Four of these join a robot's lifting plate to the links that raise it, so 1,200 are made a year. A 20 mm steel pin, pressed in, carries the link; its axis is level and lies 26 mm below the flat underside of the 16 mm lifting plate. The link's middle runs 8.4 mm beside the part; it pushes up with as much as 6 kN, may pull with 1 kN in a hard stop, and swings a few degrees. Along the robot there are 80 mm of room, and across it 31 mm between link and frame wall, which the pin's head shares. During assembly the part hangs loose on its link and must be held upright by a 6 mm pin through the frame, 20 mm behind the pin's axis and 7 mm below it.

The link pushes beside the lug and tries to tip it, so its two screws hold about 6 × 8.4 / 7.9 = 6.4 kN between them. Between its 0.5 mm chamfers the pin's bore is 14.9 mm long, and at its edge it sees 6,000 / (20 × 14.9) + 6 × 6,000 × 16.3 / (20 × 14.9²) = 152 MPa, which aluminium stands. I mill it from 15.88 mm plate of 6061, which fits the gap and needs no work on its faces, and ream the bore.

The top is 64 mm long, a broad foot that keeps the lug from rocking as the link swings. Two M8 threads, 44 mm apart and 18 mm deep, are tapped in it from above. Below the pin the sides taper in to 36 mm, since little load passes there.

The 6.2 mm setting hole lets the 6 mm pin slide in by hand, and still holds the top level enough for the lifting plate to land on it.

The part in CadQuery (millimetres):

```python
"""Carrier lug. It lies flat: the pin's axis is Z, through the origin; Y points up to the lifting plate, and X to the robot's rear."""

import cadquery as cq

SIDES = (1, -1)
HEAVY = 15.88
LEAD_IN = 0.5  # chamfer at both mouths of the pin's bore
PIN_D = 20
STROKE = 60
LINK = 105
SHAFT_Z = 85
EYE_R = 19
LUG_PIN_Z, LUG_W_TOP, LUG_SCREW_Y = SHAFT_Z - STROKE / 2 + LINK, 64, 22
SETTING_HOLE, SETTING_D = (20, -7), 6.2  # a 6 mm pin through web and lug holds each lug upright while the carrier goes on
CARRIER_Z = 186


def both_sides(points):
    """A half outline, drawn upward at +X, with its mirror image."""
    return [*points, *((-x, y) for x, y in reversed(points))]


LUG_RISE = CARRIER_Z - LUG_PIN_Z
LUG_HOLES, LUG_THREAD = [(s * LUG_SCREW_Y, 0) for s in SIDES], 18

result = (
    cq.Workplane("XY")
    .polyline(both_sides([(LUG_W_TOP / 2 - 14, -EYE_R), (LUG_W_TOP / 2, -2), (LUG_W_TOP / 2, LUG_RISE)]))
    .close()
    .extrude(HEAVY)
    .edges("|Z")
    .fillet(3)
    .faces(">Z")
    .workplane(origin=(0, 0, 0))
    .hole(PIN_D)
    .edges(cq.selectors.RadiusNthSelector(-1))
    .chamfer(LEAD_IN)
    .faces(">Z")
    .workplane(origin=(0, 0, 0))
    .pushPoints([SETTING_HOLE])
    .hole(SETTING_D)
    .copyWorkplane(cq.Workplane("XZ", origin=(0, LUG_RISE, HEAVY / 2)))
    .pushPoints(LUG_HOLES)
    .circle(8 / 2)
    .cutBlind(LUG_THREAD)
)
```
